A gearbox's slit input sleeve must grip a motor's 8 mm shaft and let go again in the field. This part closes the sleeve. Heights are in mm from its front face.

- Sleeve: 10.98 outside, from 0 to 8, in four fingers rooted at 0.5, with a shoulder of 14 at 0. A 2.3 mm radial hole at 2, over one slit, can locate this part.
- Access: only a 6 mm side hole, square to the axis, at height 4 and 8.5 off the axis. A hex key comes through it.
- Room: a fixed bore of 30 round it; motor face at 14.
- Torque: 0.95 N m if the drive's limit fails.
- Speed: up to 6,000 rpm, so it must run balanced.
- It must not slide or turn on the sleeve when slack.
- 1,500 a year.

The access hole places the screw: one M3, 8.5 mm off the axis at mid-width, across a single 1 mm slit. Tightened to 2 N m it pulls 2/(0.2 × 0.003) = 3.3 kN. I estimate 2.2 N m of grip at the worst sizes, still to be tested.

The collar is 26 mm across and 8 mm wide. The screw head's corner swings at 13.3 mm radius, 1.7 mm inside the fixed bore.

Over the front 3 mm the bore is relieved to 11.4 mm. The fingers are stiff at their roots, and force spent there would not reach the motor shaft.

A 2 mm radial hole takes a pin that stands in the sleeve's hole, so the slack collar keeps its place, slit over slit. Three 3.2 mm holes opposite the slit and the screw seat restore the balance.

42CrMo4 bears the bending, which is greatest opposite the slit. It is turned and drilled, then counterbored, tapped and slit in one holding.

CAD program (build123d, mm):

```python
"""Clamp collar. Closes the slit sleeve on the motor's shaft; three small holes balance it. Origin: its front face"""

import math
from build123d import *

EDGE = 0.3  # broken edges and lead-ins
SEAM = 0.2  # chamfer at seams and on small edges
CLEARANCE = {3: 3.4, 4: 4.5}
M3_COUNTERBORE = 6
PIN_D = 2
SLEEVE_D, SLIT = 11, 1
CLAMP_SCREW_AT, CLAMP_OFFSET = 65, 8.5
CLAMP_D = 26
CLAMP_WIDTH = 8
CLAMP_SEAT = 4
CLAMP_RELIEF_D, CLAMP_RELIEF = 11.4, 3  # the collar stays off the stiff roots of the sleeve's four fingers
CLAMP_PIN_AT = 63
BALANCE_D, BALANCE_CIRCLE, BALANCE_ANGLE, BALANCE_STEP = 3.2, 18.6, 242, 30  # three holes offset the slit, the counterbore and the pin's hole
CLAMP_AT = CLAMP_SCREW_AT - CLAMP_WIDTH / 2


def polar(diameter, angle):
    return diameter / 2 * math.cos(math.radians(angle)), diameter / 2 * math.sin(math.radians(angle))


BALANCE_SPOTS = [polar(BALANCE_CIRCLE, BALANCE_ANGLE + k * BALANCE_STEP) for k in (-1, 0, 1)]


def half_section(*corners):
    """Half the section of a round piece, from corners (diameter, z) or (diameter, z, chamfer)."""
    with BuildSketch(Plane.XZ) as section:
        Polygon(*[(d / 2, z) for d, z, *_ in corners], align=None)
        for d, z, *size in corners:
            if size:
                chamfer(section.vertices().sort_by_distance((d / 2, z, 0))[0], size[0])
    return section.sketch


across = Plane.YZ.shift_origin((0, CLAMP_OFFSET, CLAMP_WIDTH / 2))
with BuildPart() as collar:
    revolve(half_section(
        (CLAMP_RELIEF_D, 0, EDGE), (CLAMP_D, 0, EDGE), (CLAMP_D, CLAMP_WIDTH, EDGE), (SLEEVE_D, CLAMP_WIDTH, EDGE),
        (SLEEVE_D, CLAMP_RELIEF + SEAM), (CLAMP_RELIEF_D, CLAMP_RELIEF)), Axis.Z)
    with BuildSketch(Plane.YZ):
        with Locations((0, CLAMP_PIN_AT - CLAMP_AT)):
            Circle(PIN_D / 2)
    extrude(amount=CLAMP_D, mode=Mode.SUBTRACT)
    with BuildSketch():
        Rectangle(SLIT, CLAMP_D, align=(Align.CENTER, Align.MIN))
    extrude(amount=CLAMP_WIDTH, mode=Mode.SUBTRACT)
    with Locations(BALANCE_SPOTS):
        Hole(BALANCE_D / 2)
    for start, diameter in ((-CLAMP_D / 2, 3), (0, CLEARANCE[3]), (CLAMP_SEAT, M3_COUNTERBORE)):
        with BuildSketch(across.offset(start)):
            Circle(diameter / 2)
        extrude(amount=CLAMP_D, mode=Mode.SUBTRACT)

result = collar.part
```
